- Datum: the motor's flange face, distances along its shaft.
- This gear sits on the servo motor that turns a welding robot, and drives the large gear round the turning axis.
- Motor shaft: Ø22, ending at 55 mm, with a 6 mm key and an M6 thread in its end.
- Mating gear: 86 teeth, module 2, 20°, axis 112 mm away, face from 101 to 117 mm.
- Support bearing: 45 × 58 × 7 mm, from 86 to 93 mm; its outer ring floats in the motor's mount.
- Motor and gear are lowered together, the gear through that mount's Ø58 bore. The housing floor is at 121 mm.
- 23 N m at peak, 3000 rpm, in grease.
- Yearly need: 400.

The teeth lie about 50 mm beyond the end of the motor's shaft. The gear is therefore a long sleeve with its own bearing seat, about 20 mm from the mesh. Without that bearing the 23 / 0.026 = 885 N tooth force would bend the motor's shaft.

The centre distance gives 26 teeth. Their tips are Ø56, so they pass the Ø58 bore. An 18 mm face covers the mating gear with 1 mm over at each side.

The neck on the motor's side is Ø38, so the bearing slides over it to its Ø45 seat. It leaves 5 mm of wall above the keyway. The blind bore ends in a Ø29 relief, where the slotting tool and grinding wheel can run out. An M6 screw down the middle draws the gear onto the shaft.

16MnCr5 is hobbed and case-hardened for wear; bore and bearing seat are ground last.

The model, in build123d:

```python
"""J1 pinion."""

import math
from collections import namedtuple
from build123d import *

LEAD = 0.5  # lead-in chamfer of seats and spigots
SNUG = 0.01
CLEARANCE = {3: 3.4, 4: 4.5, 5: 5.5, 6: 6.6, 8: 9, 10: 11, 12: 13.5}
COUNTERBORE = {3: 6, 4: 8, 5: 10, 6: 11, 8: 15, 10: 18, 12: 20}


def point(axis, s, u=0, v=0):
    return Vector(*{"X": (s, u, v), "Y": (u, s, v), "Z": (u, v, s)}[axis[-1]])


def polar(r, angle, at=(0, 0)):
    return (at[0] + r * math.cos(math.radians(angle)), at[1] + r * math.sin(math.radians(angle)))


def disc(d, at=(0, 0)):
    return [(*at, d / 2)]


def oblong(u0, u1, v0, v1, r=0):
    return [(u0 + r, v0 + r, r), (u1 - r, v0 + r, r), (u1 - r, v1 - r, r), (u0 + r, v1 - r, r)]


def arcs(outline):
    """Each corner of an outline as (u, v, r, first angle, sweep)."""
    if len(outline) == 1:
        return [(*outline[0], 0, 360)]
    normals = [math.degrees(math.atan2(b[1] - a[1], b[0] - a[0]) - math.acos((a[2] - b[2]) / math.dist(a[:2], b[:2]))) for a, b in zip(outline, outline[1:] + outline[:1])]
    return [(*c, come, (go - come) % 360 - 360 * (c[2] < 0)) for c, come, go in zip(outline, normals[-1:] + normals[:-1], normals)]


def sketch(axis, s, outline):
    if len(outline) == 1:
        return Face(Wire.make_circle(outline[0][2], Plane(point(axis, s, *outline[0][:2]), x_dir=point(axis, 0, 1), z_dir=point(axis, 1))))
    corners = [[point(axis, s, *polar(r, first + k * sweep / 2, (u, v))) for k in range(3)] for u, v, r, first, sweep in arcs(outline)]
    edges = []
    for here, after in zip(corners, corners[1:] + corners[:1]):
        if (here[0] - here[2]).length > 1e-6:
            edges.append(Edge.make_three_point_arc(*here))
        if (here[2] - after[0]).length > 1e-6:
            edges.append(Edge.make_line(here[2], after[0]))
    return Face(Wire(edges))


def pad(axis, a, b, outline, mode=Mode.ADD):
    return extrude(sketch(axis, a, outline), abs(b - a), dir=point(axis, 1 if b > a else -1), mode=mode)


def pocket(axis, a, b, outline):
    return pad(axis, a, b, outline, Mode.SUBTRACT)


def broken(profile):
    """A turned profile (diameter, s) with the chamfers (diameter, s, size) worked in."""
    points = []
    for before, here, after in zip(profile[-1:] + profile[:-1], profile, profile[1:] + profile[:1]):
        for other in (before, after) if len(here) > 2 else (None,):
            k = here[2] / math.hypot((other[0] - here[0]) / 2, other[1] - here[1]) if other else 0
            points.append(tuple(h + k * (o - h) for h, o in zip(here[:2], other or here)))
    return points


def turned(axis, profile, at=(0, 0), mode=Mode.ADD):
    section = Face(Wire.make_polygon([point(axis, s, at[0] + d / 2, at[1]) for d, s in broken(profile)]))
    return revolve(section, Axis(point(axis, 0, *at), point(axis, 1)), mode=mode)


Ring = namedtuple("Ring", "bore outside width")
PINION_BEARING = Ring(45, 58, 7)
Motor = namedtuple("Motor", "name frame pilot step circle screw flange shaft out key end stator brake length cap leads grams")
BIG_MOTOR = Motor("AC servo motor 130 frame 2.4 kW 7.7 N m 3000 rpm 220 V with 24 V brake and 23-bit absolute encoder", 130, 110, 5, 145, 8, 13, 22, 55, 6, 6, 150, 177, 215, 100, (126, 191), 10500)
KEY_ABOVE = {3: 1.2, 5: 2, 6: 2.5}  # DIN 6885 keys stand so far above the shaft, and their ways are 0.3 deeper


def keyway(d, key, spare=0.3):
    return oblong(0, d / 2 + KEY_ABOVE[key] + spare, -key / 2, key / 2)


DRUM_SEATS = 325
MODULE = 2
PINION_TEETH = 26
BACKLASH = 0.1
J1_MOTOR_FACE = 400
MOUNT_TOP = J1_MOTOR_FACE - DRUM_SEATS
MOUNT_SPIGOT = 19


def spur_teeth(teeth, z):
    """The face of a 20 degree involute gear, with a tooth on +x."""
    pitch_r = MODULE * teeth / 2
    base_r, tip_r, root_r = pitch_r * math.cos(math.radians(20)), pitch_r + MODULE, pitch_r - 1.25 * MODULE
    involute = lambda r: math.tan(a := math.acos(min(base_r / r, 1))) - a
    half = lambda r: math.degrees((math.pi * MODULE / 2 - BACKLASH) / 2 / pitch_r + involute(pitch_r) - involute(r))
    radii = [root_r + (tip_r - root_r) * k / 6 for k in range(7)]
    edges = []
    for k in range(teeth):
        mid, step = k * 360 / teeth, 360 / teeth
        up, down = ([Vector(*polar(r, mid + side * half(r)), z) for r in radii] for side in (-1, 1))
        edges += [Edge.make_spline(up), Edge.make_three_point_arc(up[-1], Vector(*polar(tip_r, mid), z), down[-1]), Edge.make_spline(down[::-1]),
                  Edge.make_three_point_arc(down[0], Vector(*polar(root_r, mid + step / 2), z), Vector(*polar(root_r, mid + step - half(root_r)), z))]
    return Face(Wire(edges))


def spur_gear(profile, teeth, a, b):
    turned("Z", profile)
    gaps = pad("Z", a, b, disc(MODULE * (teeth + 4)), Mode.PRIVATE) - extrude(spur_teeth(teeth, a), b - a, dir=(0, 0, 1), mode=Mode.PRIVATE)
    add(gaps, mode=Mode.SUBTRACT)


GEAR_AT = 283
GEAR_WIDTH = 16
PINION_MOUTH, PINION_KEYWAY_END, PINION_SCREW_SEAT = 22, BIG_MOTOR.out - 5, 80
PINION_RELIEF_D = 29  # the keyway and the ground bore run out into a groove at the bore's floor
PINION_TEETH_AT = (J1_MOTOR_FACE - GEAR_AT - GEAR_WIDTH - 1, J1_MOTOR_FACE - GEAR_AT + 1)
PINION_SHOULDER, PINION_SEAT = MOUNT_TOP + MOUNT_SPIGOT - 1, PINION_BEARING.bore + SNUG
PINION_BEARING_AT = PINION_SHOULDER - PINION_BEARING.width
PINION = [(BIG_MOTOR.shaft, PINION_MOUTH, LEAD), (38, PINION_MOUTH, LEAD), (38, PINION_BEARING_AT), (PINION_SEAT, PINION_BEARING_AT, LEAD), (PINION_SEAT, PINION_SHOULDER), (47, PINION_SHOULDER), (47, PINION_TEETH_AT[0]),
          (MODULE * (PINION_TEETH + 2), PINION_TEETH_AT[0]), (MODULE * (PINION_TEETH + 2), PINION_TEETH_AT[1]),
          (COUNTERBORE[6], PINION_TEETH_AT[1]), (COUNTERBORE[6], PINION_SCREW_SEAT), (CLEARANCE[6], PINION_SCREW_SEAT), (CLEARANCE[6], BIG_MOTOR.out), (BIG_MOTOR.shaft, BIG_MOTOR.out)]

with BuildPart() as part:
    spur_gear(PINION, PINION_TEETH, *PINION_TEETH_AT)
    pocket("Z", PINION_KEYWAY_END, BIG_MOTOR.out, disc(PINION_RELIEF_D))
    pocket("Z", PINION_MOUTH, PINION_KEYWAY_END, keyway(BIG_MOTOR.shaft, BIG_MOTOR.key))

result = part.part
```
